Plugs lie inside the bend of a robot's cast forearm. This cover closes the bend and gives it its outer shape. Datum: centre of the forearm's elbow-end face, Z into the part, X toward the wrist.
- Skin to continue: Ø100 round Z up to z = 15, then a full bend into an oval, 95 wide and 85 thick, centred on z = 68.5 at x = 58. Highest point near z = 112.
- Casting's edge: from x = −50, z = 33 an arc of radius 109.7 up to x = 55, z = 111.
- M3 threads in lugs at (−23, ±29, 33) and (38, ±25, 68), each with a countersink Ø7, 2 deep.
- A rubber bead takes a 1.8 mm gap, 1 mm inside the skin.
- Screws: M3 × 12 socket cap, head Ø5.5, self-sealing under the head.
- IP54, painted, knocked by hands and tools.
- 600 a year.

A deep, doubly curved shell can't be bent from sheet, and milling each one wastes most of a block. Moulding in PC-ABS V0 gives the shape directly, and the material is tough against knocks and paints well. At 600 a year the mould should stay simple.

So everything draws along Z. The back of the bend leans 2°, and the screw wells 0.6°. The wall is about 2.5 mm, and 3 mm round the outer corner of the bend.

The lugs lie well inside the skin, so each screw has a free-standing sleeve from the outer surface down to its lug, with a wall of 1.45 round a Ø6.5 well. The rear pair is long, and a technician needs a long key. The sleeves stop hard on the lugs, which sets the bead's gap at 1.8 mm. A 0.9 mm cone under each sleeve enters the countersink and lines up the skin. The skirt stays 0.4 mm off the casting, so paint doesn't chip there.

CAD program (build123d, mm):

```python
"""Elbow cover."""

import math
from functools import cache
from build123d import *

FOREARM = 335  # axis 3 to axis 4
GAP = 1  # running gap between two links
RATIO = 101  # a 100 to 1 gear whose flexspline is held
EFFICIENCY = 0.65  # of a gear with its two seals
CLEAR = {2.5: 2.9, 3: 3.4, 4: 4.5, 8: 9}
CAP_HEAD = {2.5: (4.5, 2), 3: (5.5, 2.5), 4: (7, 3)}  # ISO 4762: head, key
PLAY = 0.04  # off the radius of the cones under the sleeves
PILOT = 2.5
SOCKET_WALL, SOCKET_DEPTH = 5, 10
THROAT = 10  # radius inside the bend
COVER_WALL = 2.5
SEAM = 0.4
SKIRT = 1
GASKET_GAP = 1.8
STOP_WALL = 1  # collars that carry the cover screws through the gasket
CONE_H = 0.9  # cones under the sleeves enter countersinks and wedge the cover against its gasket
SLEEVE_WALL, SLEEVE_FLOOR = 1.45, 2.2  # round the cover screws
SPOT_D = 10
SLEEVE_DRAFT = 0.6
BEARINGS = {6807: (35, 47, 7), 6806: (30, 42, 7), 6707: (35, 44, 5), 6705: (25, 32, 4), 6702: (15, 21, 4), 6701: (12, 18, 4)}
BEARING_W = 7
SEAL_W = 4
WASHER_H = 1
SNAP_T = 1.5
CARRIER_THREAD = 7.3
BRAKE_RIM = 1.2
HUB_L = 11
TIP_L = 2.2
COIL_GAP = 1
NOTCH_W = 7  # way out for the motor leads
MOTOR_LEAD, BRAKE_LEAD = -25, 22  # degrees from the side leg
POST_H = 8
BOARD_T = 1.6
READ_GAP, MOTOR_RING_H, OUTPUT_RING_H = 1.5, 5, 4  # encoder rings run 0.6 off their chips
RING_FLOOR = 1.2
SET_RANGE = 0.3
SHOULDER_T = 1.5


class ArmTrain:
    """What joints 1 to 3 share"""
    family = "Arm"
    front, rear, steady = BEARINGS[6807], BEARINGS[6806], BEARINGS[6702]
    nested, trough_depth = True, 2  # the end windings lie round the bearings, in a dish of the bearing plate and a trough of the carrier
    tube, shaft_bore, seal_d, tube_seal_d = 15, 19, 42, 21
    hub_pcd, hub_m = 28, 3
    brake_d, brake_l, brake_pcd, brake_seat, flats = 72, 15, 64, 28, 26
    brake_grams = (310, 25)
    ring_seat, board_d, post_af = 25, 76, 6
    plugs = {"side power": (22, 30), "tube power": (22, 66), "motor": (27, MOTOR_LEAD), "brake": (32, BRAKE_LEAD), "sensor": (29, -94),
             "side signal": (32, 48), "tube signal": (29, -66)}  # J1 to J7: radius, angle
    poles = "GND +48V"  # of an XT30
    speed = 150


class WristTrain:
    """What joints 4 to 6 share"""
    family = "Wrist"
    front, rear, steady = BEARINGS[6806], BEARINGS[6705], BEARINGS[6701]
    nested, trough_depth = False, 0
    tube, shaft_bore, seal_d, tube_seal_d = 12, 14.5, 37, 16
    hub_pcd, hub_m = 23, 2.5
    brake_d, brake_l, brake_pcd, brake_seat, flats = 54, 14, 47, 24, 22
    brake_grams = (145, 14)
    ring_seat, board_d, post_af = 21, 62, 5
    plugs = {"side power": (24, 22), "tube power": (24, -51), "motor": (25, MOTOR_LEAD), "brake": (26.5, 47), "sensor": (25, -98),
             "side signal": (24.5, 70), "tube signal": (24.5, -75)}  # J1 to J7: radius, angle
    poles, inlet = "+48V GND", "INLET GND"  # J1, a Micro-Fit, lies ahead of the board's fuse; J2 behind it is a Nano-Fit, so they can't be swapped
    speed = 180


def stacked(j):
    """Works out where each part of a joint begins, from the housing's mouth inward, and what it gives without end."""
    j.spigot_r = j.r - SOCKET_WALL
    j.bore_r = j.spigot_r + 0.5
    j.z_spigot = -GAP - SOCKET_DEPTH
    j.z_flange = j.web - GAP
    j.z_spoke = j.z_flange - j.spoke_h
    j.z_gear = j.z_flange + j.plate_t
    j.z_race = j.z_gear + j.spline_l + 0.5
    j.z_rollers = j.z_gear + j.spline_l + SHOULDER_T
    j.z_hub = j.z_gear + 1.5
    j.z_shaft = j.z_hub + HUB_L
    j.z_plate = j.z_gear + j.gear_l
    j.z_brim = j.z_plate - PILOT - 1
    j.z_front = j.z_plate - j.front_off
    j.z_snap = j.z_front - SNAP_T
    j.z_nose = j.z_snap - 1 - SEAL_W
    j.z_seat = j.z_plate + 2 * j.plate_t
    j.z_stack = j.z_front + j.front[2] + j.stack_off
    j.z_carrier = min(j.z_plate + j.plate_t, j.z_stack - 0.5 - PILOT)  # the plate's pilot stops short of the stator
    j.z_dish = j.z_stack - j.coil - COIL_GAP
    j.z_coil_end = j.z_stack + j.stack + j.coil
    j.z_wall = j.z_coil_end + COIL_GAP
    j.z_rear = j.z_wall - j.trough_depth
    j.z_brake = j.z_rear + BEARING_W + WASHER_H + 1.5
    j.z_rim = j.z_brake + BRAKE_RIM
    j.z_board = j.z_brake + j.brake_l + POST_H
    j.z_ring = j.z_board - READ_GAP - MOTOR_RING_H
    j.z_shaft_end = j.z_board - READ_GAP - RING_FLOOR - SET_RANGE
    j.z_steady = j.z_ring - 1 - j.steady[2]
    j.z_top = j.z_board + BOARD_T
    j.z_tube_end = j.z_top + READ_GAP + OUTPUT_RING_H + TIP_L
    j.coil_r = (j.motor_d / 2 - j.rim + j.gap_d / 2 + 1.3) / 2
    j.notch_r = max(j.coil_r, j.rear[1] / 2 + 1.5 + NOTCH_W / 2)
    j.post_thread = j.z_brake - j.z_wall if j.nested else CARRIER_THREAD
    j.brim_d = j.gear_pcd - 8
    j.spoke_angle = 360 / j.coupling_n  # midway between two coupling screws
    j.rated = min(j.average, math.floor(j.motor_nm * RATIO * EFFICIENCY))
    j.peak = min(j.gear_peak, 2 * j.rated)
    j.amps = round(j.motor_amps * j.rated / (j.motor_nm * RATIO * EFFICIENCY), 1)
    return j


@stacked
class Medium(ArmTrain):
    """Joint 3"""
    name = "Medium"
    r, main, side, bend = 50, 85, 75, 10
    seam = (78, -16, 53, 135)
    heel_screw, lug_screw, cover_m = (-37, 25), (32, 36), 3
    coupling_n, coupling_m = 8, 4
    web, plate_t = 5, 3
    hub_bore_r, root_r, lobe_r, window_r, spoke_w, spoke_h = 20.5, 26, 35, 40, 3.8, 10.5  # torque sensor
    size, gear_d, gear_l, gear_pcd, gear_n, gear_m, gear_screw = 20, 90, 29, 84, 12, 3, 35
    spline_d, spline_l, track_d, out_pcd, out_m, out_screw = 70, 8.5, 72.5, 62, 3, 14
    motor_d, stack, coil, gap_d, rotor_bore, rim, stack_off = 70, 22, 5, 51, 40, 2, 5.5
    carrier_d, trough_w, front_off = 77, 10, 5
    front = BEARINGS[6707]  # slim enough to lie inside the flexspline
    gear_grams, motor_grams = (60, 315, 180, 120, 120), (196, 110, 133)
    motor_nm, motor_amps, average, gear_peak = 1, 7.7, 64, 107
    brake, brake_nm = "Elbow brake", 0.8


@stacked
class Small(WristTrain):
    """Joints 4 to 6"""
    name = "Small"
    r, main, side, bend = 41, 88, 73, 9
    seam = (78, -20, 48, 129)
    heel_screw, lug_screw, cover_m = (-36, 0), (26, 28), 2.5
    coupling_n, coupling_m = 8, 3
    web, plate_t = 4, 3
    hub_bore_r, root_r, lobe_r, window_r, spoke_w, spoke_h = 14.5, 19.5, 29.8, 32, 2.8, 8  # torque sensor
    size, gear_d, gear_l, gear_pcd, gear_n, gear_m, gear_screw = 17, 72, 26.5, 66, 12, 3, 20
    spline_d, spline_l, track_d, out_pcd, out_m, out_screw = 60, 6.5, 67, 54, 3, 20
    motor_d, stack, coil, gap_d, rotor_bore, rim, stack_off = 50, 14, 4, 37, 28, 1.6, 5
    carrier_d, front_off = 57, 0.5
    gear_grams, motor_grams = (45, 50, 40, 62, 75), (70, 35, 52)
    motor_nm, motor_amps, average, gear_peak = 0.42, 4.4, 51, 70
    brake, brake_nm = "Wrist brake", 0.3


class Forearm:
    """The forearm casting: z from its socket's end, x along the arm"""
    r = Medium.r
    stub, top, under = 15, 115, 24  # the bend starts here; outer and inner face at the elbow
    oval = (58, 47.5, 42.5, 68.5)  # x, half width, half thickness, centre z
    tip = (FOREARM - Small.side, 37, 37, 62)
    fullness = (3.1, 1.1, 0.7)  # of the bend: outside, flank, throat
    draft = 2  # lets the cover leave its mould
    seam = (33, -50, 55, 111)
    heel_screw, lug_screw, cover_m = (-23, 29), (38, 25), 3
    bore_r = 29  # inside the spigot


DOWN = (Align.CENTER, Align.CENTER, Align.MAX)
QUARTER = (1, math.sqrt(0.5), 1)  # weights of a quarter circle


@cache
def elbow(j, inset=0, start=0, stop=0):
    """A pipe elbow, inset from the skin: up Z from start, round the corner, along X to stop past the socket's end."""
    r, turn = j.r - inset, j.main - j.bend
    with BuildPart() as main_leg:
        with BuildSketch(Plane.XY.offset(start)):
            Circle(r)
        extrude(amount=turn - start)
        split(bisect_by=Plane((0, 0, turn), z_dir=(r + THROAT - j.bend, 0, r)), keep=Keep.BOTTOM)
    with BuildPart() as side_leg:
        with BuildSketch(Plane((j.bend, 0, j.main), x_dir=(0, 0, -1), z_dir=(1, 0, 0))):
            Circle(r)
        extrude(amount=j.side + stop - j.bend)
        split(bisect_by=Plane((j.bend, 0, j.main), z_dir=(r, 0, r + THROAT - j.bend)), keep=Keep.TOP)
    faces = [f for leg in (main_leg, side_leg) for f in leg.faces() if f.geom_type == GeomType.CYLINDER or len(f.edges()) == 1]
    heel = Edge.make_three_point_arc((0, -r, turn), (-r, 0, turn), (0, r, turn))
    faces.append(Face.revolve(heel, 90, Axis((j.bend, 0, turn), (0, 1, 0))))
    for y in (r, -r):  # the throat's blend passes into the centre line's radius toward the flanks
        net = [[(h, w, j.main - h - k), (h, w, j.main - h), (h + k, w, j.main - h)] for h, w, k in ((0, y, j.bend), (r, y, THROAT), (r, 0, THROAT))]
        faces.append(Face.make_bezier_surface(net, [[a * b for b in QUARTER] for a in QUARTER]))
    return Solid(Shell(faces)).fix()


@cache
def forearm_body(inset=0, start=0, stop=0):
    """The forearm, inset from its skin: a round stub, a full bend into an oval, and a taper to the round tip."""
    f, faces = Forearm, []
    r, corner = f.r - inset, (f.top - f.under) / 2 - inset
    t = stop / (f.tip[0] - f.oval[0])
    tip = [b + t * (b - a) for a, b in zip(f.oval, f.tip)]
    for across in (1, -1):
        for inward in (1, -1):
            net, weights = [], []
            for (u, v), w in zip(((0, across), (inward, across), (inward, 0)), QUARTER):
                ovals = [(x, v * (a - inset), z - u * (b - inset)) for x, a, b, z in (f.oval, tip)]
                knee = (f.top + f.under) / 2 - u * corner
                drafted = r - (knee - f.stub) * math.tan(math.radians(f.draft))
                net.append([(u * r, v * r, f.stub), (u * drafted, v * drafted, knee), *ovals])
                weights.append([w, w * f.fullness[u + 1], w, w])
            faces.append(Face.make_bezier_surface([row[:3] for row in net], [row[:3] for row in weights]))
            faces.append(Face.make_bezier_surface([row[2:] for row in net], [row[2:] for row in weights]))
    faces.append(Face(Wire([face.edges().sort_by(Axis.X)[-1] for face in faces[1::2]])))
    faces += Solid.make_cylinder(r, f.stub - start, Plane.XY.offset(start)).faces().sort_by(Axis.Z)[:2]
    return Solid(Shell(faces)).fix()


def skin(j, inset=0):
    return forearm_body(inset) if j is Forearm else elbow(j, inset)


def seam_radius(j):
    level, x0, x1, z1 = j.seam
    return ((x1 - x0) ** 2 + (z1 - level) ** 2) / (2 * (z1 - level))


def seam_height(j, x):
    level, x0 = j.seam[:2]
    return level + seam_radius(j) - math.sqrt(seam_radius(j) ** 2 - max(x - x0, 0) ** 2)


@cache
def above_seam(j, lift=0):
    """All that lies on the cover's side of the seam, by more than lift."""
    (level, x0, *_), big = j.seam, seam_radius(j)
    with BuildPart() as above:
        with BuildSketch(Plane.XZ):
            with BuildLine():
                RadiusArc((x0, level + lift), (x0 + big - lift, level + big), lift - big)
                Polyline((x0 + big - lift, level + big), (x0 + big - lift, 300), (-200, 300), (-200, level + lift), (x0, level + lift))
            make_face()
        extrude(amount=200, both=True)
    return above.part


def cover_screws(j):
    """The cover screws: x, y, the height of their seat on the casting, and whether the seat is part of the rim."""
    lug = lambda x: math.floor(seam_height(j, x - SPOT_D / 2)) - 2
    in_rim = j is not Forearm
    (hx, hy), (lx, ly) = j.heel_screw, j.lug_screw
    return [(hx, y, j.seam[0] if in_rim else lug(hx), in_rim) for y in sorted({hy, -hy})] + [(lx, y, lug(lx), False) for y in (-ly, ly)]


def head_seat(z):
    return z + SLEEVE_FLOOR + GASKET_GAP


def well_d(j):
    return CAP_HEAD[j.cover_m][0] + 1


def cone_r(j):
    return well_d(j) / 2 + 0.25


def ear(x, y, z, width, outward):
    """A round-ended tongue from a screw to the wall: straight out from the axis, or along Y."""
    angle = math.degrees(math.atan2(y, x if outward else 0))
    with BuildSketch(Plane.XY.offset(z)) as tongue:
        with Locations(Pos(x, y) * Rot(0, 0, angle) * Pos(15, 0)):
            SlotCenterToCenter(30, width)
    return tongue.sketch


def spot(x, y, z, width):
    with BuildSketch(Plane.XY.offset(z)) as disc:
        with Locations((x, y)):
            Circle(width / 2)
    return disc.sketch


@cache
def cover_wells(j, more=0):
    """The drafted wells that the cover screws are sunk in."""
    with BuildPart() as wells:
        for x, y, z, in_rim in cover_screws(j):
            floor, width = head_seat(z) - more, well_d(j) + 2 * more
            breaks_out = in_rim and math.hypot(x, y) + well_d(j) / 2 > j.r - COVER_WALL
            extrude(ear(x, y, floor, width, True) if breaks_out else spot(x, y, floor, width), amount=90, taper=-SLEEVE_DRAFT)
    return wells.part


@cache
def cover(j):
    sleeve, free = well_d(j) + 2 * SLEEVE_WALL, [s for s in cover_screws(j) if not s[3]]
    with BuildPart() as room:
        add(skin(j, COVER_WALL))
        for x, y, z, in_rim in cover_screws(j):
            if in_rim:
                extrude(ear(x, y, z, sleeve, True), amount=70, taper=-SLEEVE_DRAFT, mode=Mode.SUBTRACT)
    with BuildPart() as rebate:
        add(skin(j, SKIRT))
        add(above_seam(j, GASKET_GAP), mode=Mode.SUBTRACT)
    with BuildPart() as below:
        Box(700, 300, 380)
        add(above_seam(j, SEAM), mode=Mode.SUBTRACT)
        add(rebate.part)
        add(room.part)
        for x, y, z, _ in free:
            extrude(spot(x, y, z, sleeve), amount=90, taper=-SLEEVE_DRAFT, mode=Mode.SUBTRACT)
        with Locations([s[:3] for s in free]):
            Cone(cone_r(j) - PLAY - CONE_H, cone_r(j) - PLAY, CONE_H, align=DOWN, mode=Mode.SUBTRACT)
        for x, y, z, in_rim in cover_screws(j):
            if in_rim:
                extrude(spot(x, y, z, CLEAR[j.cover_m] + 2 * STOP_WALL), amount=GASKET_GAP + 1, mode=Mode.SUBTRACT)
    with BuildPart() as part:
        add(skin(j))
        add(below.part, mode=Mode.SUBTRACT)
        add(cover_wells(j), mode=Mode.SUBTRACT)
        with Locations([s[:3] for s in cover_screws(j)]):
            Cylinder(CLEAR[j.cover_m] / 2, 8, mode=Mode.SUBTRACT)
    return part.part


result = cover(Forearm)
```
